- Needed: a soft end stop for the downward travel of a robot's sprung wheel carriage. It is met when the robot is lifted or a tyre drops into a dip.
- It sits round a fixed upright post, 12 mm in diameter.
- Below it is a loose tube, 18 mm outside and 13 mm inside, standing on the chassis. The tube will be cut to suit your height. Your piece must also keep it from rattling up the post.
- From above comes the end of a steel bearing, 21 mm outside and 12 mm inside. It is a linear ball bearing that runs on the same post, and its mineral grease will reach your piece.
- Load: about 40 N when the carriage hangs on it, with a light knock each time.
- Indoors, 5 to 40 °C, dust and some floor cleaner.
- 800 a year.

A flat ring does both jobs if it is elastic. I specified 4 mm EPDM sheet, which bears floor cleaner but swells and softens in the bearing's mineral grease, so there it misses the need. The material must change to chloroprene (CR) sheet, also 4 mm, which bears floor cleaner and the film of grease; the ring's shape stays. A die for two circles costs little, and the ring needs no other work.

The bore is 11.2 mm. Stretched over the 12 mm post, that is 7% of strain, enough to grip the post and hold the loose tube down without glue or a clip.

The outside is 22 mm, so the bearing's 21 mm end lands wholly on rubber. The tube's end is the smaller face: between 13 and 18 mm it has 122 mm², and 40 N on it makes 0.33 MPa, a light load for rubber. Both sides are alike, so the ring can't be fitted the wrong way up.

The model, in build123d:

```python
"""Stop ring. Stretched over the guide post, it keeps the loose tube down."""

from functools import cache
from build123d import *

GUIDE_D = 12
STOP_RING, RING_T = (22, GUIDE_D - 0.8), 4
CUT = Mode.SUBTRACT


def bosses(d, points, start, end, plane=Plane.XY, mode=Mode.ADD):
    """Round bosses at points of a plane, between two heights above it."""
    with BuildSketch(plane.offset(start)) as circles:
        with Locations(*points):
            Circle(d / 2)
    return extrude(circles.sketch, end - start, mode=mode)


def holes(d, points, start, end, plane=Plane.XY):
    bosses(d, points, start, end, plane, CUT)


CENTRE = [(0, 0)]


@cache
def ring(outside, inside, height):
    with BuildPart() as part:
        bosses(outside, CENTRE, 0, height)
        holes(inside, CENTRE, 0, height)
    return part.part


result = ring(*STOP_RING, RING_T)
```
